- Fixed pivot on which one side's wheel rocker swings.
- Datum: z = 0, 5 mm inside the end of the frame's cross rod, z outward.
- Cross rod: end face at z = 5, a 12.5 mm bore down to z = -1, then an M10 thread to z = -18.
- The pin must clamp this stack against the rod's face: rail wall, bush, and two 12 mm bearings with a spacer between their inner rings. The stack ends at z = 72.5. The last inner ring is 15.8 mm across and its seal must stay free.
- Tightened to 20 N m from outside with a spanner.
- Load: 221 N across the pin in a jolt, at the wheels' plane, 91 mm outside the rail's outer wall.
- Outdoors, sand. Two a year.

At 20 N m an M10 thread pulls about 20 / (0.2 x 0.010) = 10 kN. All of it should go through the stack, so the shank ends at z = 0, 1 mm short of the bottom of the rod's bore. The head is then the only face that bears.

Just under the head a 15.5 mm collar, 0.5 high, presses on the inner ring and stays clear of the seal. The hexagon above it is 17 mm, the size of the bar, so it needs no milling.

The jolt bends the pin with 221 N x 91 mm = 20 N m, or 119 MPa on 12 mm. The pull makes 209 MPa in the 7.8 mm relief behind the thread. Both suit 420 stainless, hardened and tempered. The shank is ground to 11.98 so that the bearings slide on.

The part in build123d (millimetres):

```python
"""Rocker pin. The end of its shank, which goes into the cross rod, is at z = 0."""

from build123d import *

HEX_AF = 17
TUBE = 16
PLATE = 3
ROCKER_BEARING = (12, 24, 6, 26.5, 1.5)
RAIL_W = 30
RAIL_X = 137
RAIL_IN = RAIL_X - RAIL_W / 2
CROSS_ROD_SOCKET = 6
LEG_X = 177
OUTER_X = LEG_X + TUBE / 2 + PLATE
ROCKER_PIN_X = RAIL_IN - CROSS_ROD_SOCKET + 1
ROCKER_PIN_L = OUTER_X + ROCKER_BEARING[4] - ROCKER_PIN_X
ROCKER_PIN_D, ROCKER_PIN_THREAD, ROCKER_PIN_RELIEF, ROCKER_PIN_HEAD, ROCKER_PIN_FACE = 11.98, 15, 3, 6, 15.5


def across(axis, level):
    return {"X": Plane.YZ.offset(level), "Y": Plane.XZ.offset(-level), "Z": Plane.XY.offset(level)}[axis]


def prism(sketch, axis, ends, mode=Mode.ADD):
    """The sketch, extruded along the axis from one end to the other."""
    way = {"X": (1, 0, 0), "Y": (0, 1, 0), "Z": (0, 0, 1)}[axis]
    extrude(across(axis, min(ends)) * sketch, amount=abs(ends[1] - ends[0]), dir=way, mode=mode)


def outline(*corners):
    """A polygon; a corner with a third figure is rounded to that radius."""
    with BuildSketch() as shape:
        area = sum(a[0] * b[1] - b[0] * a[1] for a, b in zip(corners, corners[1:] + corners[:1]))
        Polygon(*[c[:2] for c in (corners if area > 0 else corners[::-1])], align=None)
        for c in corners:
            if len(c) > 2:
                fillet(shape.vertices().sort_by_distance((c[0], c[1], 0))[0], c[2])
    return shape.sketch


def turned(*corners, mode=Mode.ADD):
    """A profile of (radius, z) corners, revolved about z."""
    revolve(Plane.XZ * outline(*corners), Axis.Z, mode=mode)


def hexagon(af, ends, mode=Mode.ADD):
    with BuildSketch() as flats:
        RegularPolygon(af / 2, 6, major_radius=False)
    prism(flats.sketch, "Z", ends, mode)


r, top = ROCKER_PIN_D / 2, ROCKER_PIN_L + 0.5 + ROCKER_PIN_HEAD
with BuildPart() as pin:
    turned((0, -ROCKER_PIN_THREAD), (4, -ROCKER_PIN_THREAD), (5, 1 - ROCKER_PIN_THREAD), (5, -ROCKER_PIN_RELIEF), (3.9, -ROCKER_PIN_RELIEF), (3.9, 0), (r - 0.3, 0), (r, 0.3),
           (r, ROCKER_PIN_L), (ROCKER_PIN_FACE / 2, ROCKER_PIN_L), (ROCKER_PIN_FACE / 2, ROCKER_PIN_L + 0.5), (0, ROCKER_PIN_L + 0.5))
    hexagon(HEX_AF, (ROCKER_PIN_L + 0.5, top))

result = pin.part
```
